An engine hangs on four rubber mounts behind a firewall of 8 mm plywood faced with 0.8 mm of aluminium, and each mount's M6 x 50 bolt comes in from the engine's side. This part receives the bolt through a 14.2 mm hole, and the mount's steel sleeve, 9 mm across, is drawn against it flush with the aluminium face. At a hard touchdown one mount pulls with about 0.4 kN, or 0.6 kN with the factor of 1.5. Nobody can hold a nut on the far side once the body is closed, and the wood must not carry the bolt's preload. It gets warm and damp there; 160 are needed a year.

Wood creeps under a tight bolt, so the clamping force has to close through steel. The bush's 14 mm shank is 8.8 mm long, exactly plywood plus shield. The mount's sleeve therefore bears on the bush's end and not on the firewall.

The bore is tapped M6 right through, shank and flange together, which gives 10.8 mm of thread and does away with the nut.

A flange of 28 x 2 mm lies on the firewall's front face and takes the pull. Its ring of 457 mm² presses on the plywood with 600 / 457 = 1.3 MPa, which is mild. It also gives the adhesive enough area to stop the bush turning as the bolt is tightened.

Stainless 304 needs no coating in the damp. The bush is turned from 30 mm bar in one clamping, parted off and then tapped. A 0.3 mm chamfer leads the shank into its hole.

The model, in CadQuery:

```python
"""Mount bush. Tapped M6, and bonded in with its flange on the firewall's front face."""

import cadquery as cq

BUSH_CHAMFER = 0.3
FIREWALL_PLY = 8
SHIELD = 0.8
MOUNT_BUSH_D, MOUNT_FLANGE = 14, (28, 2)  # its bolt goes in from the engine's side, into a tapped bush through the firewall: steel bears on steel
bore = 6
d = MOUNT_BUSH_D
long = FIREWALL_PLY + SHIELD
flange = MOUNT_FLANGE

bush = (
    cq.Workplane("XY")
    .circle(flange[0] / 2)
    .extrude(flange[1])
    .faces("<Z")
    .workplane()
    .circle(d / 2)
    .extrude(long)
    .faces("<Z")
    .edges()
    .chamfer(BUSH_CHAMFER)
    .faces("<Z")
    .workplane()
    .hole(bore)
)

result = bush
```
